At the end of each drone arm we need one piece that carries the motor and houses its speed controller. Take the crossing of motor axis and arm axis as datum, x outward, z up.

The motor stands on a face at z = 14.5, on four M3 screws on a 30 mm circle, at 45° to the arm. Its leads come down through a 14 x 6 mm slot, long side across the arm, centred at x = -21.4. The arm tube, 25 mm outside, ends at x = -43 and has a level 4 mm cross pin at x = -59. Leads arrive through the tube.

The controller board is 36 mm wide and runs from x = -39.5 to 27, but narrows to 22 mm inward of -34 and outward of 17.5. It needs 20 mm of height above it. It comes on a cooling plate that closes the underside at z = -14.5, with M2.5 screws at x = -41 and 24.5, y = ±16.5.

Proof load is 73 N at the motor, up or down. Spray and dust; 1,800 a year.

One piece of 6061-T6, milled and anodised, makes both the tube clamp and the box. The load is modest: 73 N at 72.5 mm is 5.3 N m at the sleeve's mouth. Walls can therefore be as thin as milling comfortably leaves them.

The box is 76 x 40 x 29 mm and is hollowed from below, so the controller goes in on its cooling plate. Side walls are 1.6 mm. The roof is 2.5 mm, as it carries the motor. The wall toward the tube is 4 mm. Bosses for the plate's screws stand in the four corners, where the board is narrow.

The sleeve is 28 mm outside and holds the tube over 29.5 mm. A 1.5 mm slit and an M2.5 pinch screw close it. The cross hole sets the motor upright and keeps it so. The tube stops on a shoulder, and a 20 mm opening behind that lets the leads into the box.

The model, in CadQuery:

```python
"""Motor mount."""

import math
import cadquery as cq

ARM_D = 25
ARM_BORE = ARM_D + 0.1
LEAD_IN = 0.5
MILL_R = 3.2
BLEND_R = 5.2
M25_CLEAR = 2.9
M3_CLEAR = 3.4
PINCH_SEAT = 4.8
SLEEVE_D, RIB_W, RIB_Z = 28, 10, -14.5
PINCH_Z, LUG_R, SAW_D, SAW_DEPTH = -15.8, 3.2, 40, 4
SAW_Z = SAW_DEPTH - ARM_D / 2 - SAW_D / 2
ARM_SLIT, SAW_RUN = 1.5, 10  # the slit under each arm sleeve runs 22 along the bore: the pinch screw closes the sleeve on the tube, and the lugs stay apart
BOX_IN, BOX_CORNER, BOX_OUT, BOX_W, BOX_TOP, BOX_BOTTOM = -45, 28, 31, 40, 14.5, RIB_Z
BOX_WALL, BOX_END_WALL, BOX_ROOF, BOX_EDGE, BOSS_R = 1.6, 4, 2.5, 2, 3.3
BOX_HOLES, BOX_TAP = [(x, y) for x in (-41, 24.5) for y in (-16.5, 16.5)], 6
MOUNT_END, MOUNT_SEAT, MOUNT_CROSS, MOUNT_WAY = -72.5, -43, -59, 20
MOUNT_LUG = 11
MOUNT_PINCH = MOUNT_END + MOUNT_LUG / 2
CROSS_HOLE = 4.2
MOTOR_PCD = 30
PHASE_SLOT = (14, 6)
LEAD_R = 21.4


def cross_hole(x, y, z, d, depth):
    """A flat-bottomed hole that runs from the point towards -Y."""
    return cq.Workplane("XZ", origin=(x, y, z)).circle(d / 2).extrude(depth)


def pinch_holes(x, z):
    """Seat, clearance hole and thread for a pinch screw across a slit."""
    return (
        cross_hole(x, RIB_W, z, PINCH_SEAT, RIB_W / 2)
        .union(cross_hole(x, RIB_W / 2, z, M25_CLEAR, RIB_W / 2))
        .union(cross_hole(x, 0, z, 2.5, RIB_W))
    )


def sleeve(length, rib_w=RIB_W, rib_h=LUG_R - PINCH_Z):
    """A tube clamp along the arm: the sleeve with the rib that carries its pinch lug."""
    return (
        cq.Workplane("YZ", origin=(MOUNT_END, 0, 0))
        .circle(SLEEVE_D / 2)
        .extrude(length)
        .moveTo(0, -rib_h / 2)
        .rect(rib_w, rib_h)
        .extrude(length)
        # the inside corners where the rib meets the sleeve
        .edges("|X")
        .filter(lambda e: -SLEEVE_D / 2 < e.Center().z < -1)
        .fillet(BLEND_R)
    )


def box_plan(inset=0.0, inner_end=BOX_IN):
    """The mount's box from above, with its convex outer end."""
    half = BOX_W / 2 - inset
    return (
        cq.Workplane("XY", origin=(0, 0, BOX_BOTTOM))
        .moveTo(BOX_CORNER - inset, -half)
        .threePointArc((BOX_OUT - inset, 0), (BOX_CORNER - inset, half))
        .lineTo(inner_end, half)
        .lineTo(inner_end, -half)
        .close()
    )


def box_room():
    """The room for the speed controller, between the four screw bosses."""
    height = BOX_TOP - BOX_ROOF - BOX_BOTTOM
    bosses = (
        cq.Workplane("XY", origin=(0, 0, BOX_BOTTOM))
        .pushPoints([(x + math.copysign(BOSS_R, x), y + math.copysign(BOSS_R, y)) for x, y in BOX_HOLES])
        .rect(4 * BOSS_R, 4 * BOSS_R)
        .extrude(height)
        .edges("|Z")
        .fillet(BOSS_R)
    )
    return (
        box_plan(BOX_WALL, BOX_IN + BOX_END_WALL)
        .extrude(height)
        .cut(bosses)
        .faces(">Z")
        .wires()
        .toPending()
        .offset2D(-MILL_R)
        .offset2D(MILL_R)
        .extrude(-height, combine=False)
    )


def mount_underside():
    """What is cut from the rib between the pinch lug and the box."""
    return (
        cq.Workplane("XY")
        .box(40, 2 * RIB_W, 15, centered=(False, True, False))
        .edges("|Y")
        .fillet(MILL_R)
        .translate((MOUNT_END + MOUNT_LUG, 0, RIB_Z - 15))
    )


def arm_bore():
    """The seat for the arm with its chamfered mouth, and the way through for the wires."""
    r = ARM_BORE / 2
    return (
        cq.Workplane("XY")
        .polyline([
            (MOUNT_END, 0),
            (MOUNT_END, r + LEAD_IN),
            (MOUNT_END + LEAD_IN, r),
            (MOUNT_SEAT, r),
            (MOUNT_SEAT, MOUNT_WAY / 2),
            (MOUNT_SEAT + 4, MOUNT_WAY / 2),
            (MOUNT_SEAT + 4, 0),
        ])
        .close()
        .revolve(360, (0, 0, 0), (1, 0, 0))
    )


def saw_cut(end, run):
    """The slit that a slitting saw leaves as it runs in from a sleeve's end."""
    return (
        cq.Workplane("XZ")
        .center(end + run / 2, SAW_Z)
        .slot2D(abs(run) + SAW_D, SAW_D)
        .extrude(ARM_SLIT / 2, both=True)
    )


box = box_plan().extrude(BOX_TOP - BOX_BOTTOM).edges("|Z").edges(">X").fillet(BOX_EDGE)
phase_slot = cq.Workplane("XY").center(-LEAD_R, 0).slot2D(*PHASE_SLOT, 90).extrude(BOX_TOP)
motor_holes = (
    cq.Workplane("XY", origin=(0, 0, BOX_TOP))
    .polarArray(MOTOR_PCD / 2, 45, 360, 4)
    .circle(M3_CLEAR / 2)
    .extrude(-BOX_ROOF)
)
box_holes = (
    cq.Workplane("XY", origin=(0, 0, BOX_BOTTOM))
    .pushPoints(BOX_HOLES)
    .circle(2.5 / 2)
    .extrude(BOX_TAP)
)

mount = (
    sleeve(BOX_IN - MOUNT_END)
    .cut(mount_underside())
    .union(box)
    .cut(box_room())
    .cut(arm_bore())
    .cut(phase_slot)
    .cut(motor_holes)
    .cut(box_holes)
    .cut(cross_hole(MOUNT_CROSS, SLEEVE_D / 2, 0, CROSS_HOLE, SLEEVE_D))
    .cut(pinch_holes(MOUNT_PINCH, PINCH_Z))
    .cut(saw_cut(MOUNT_END, SAW_RUN))
)

result = mount
```
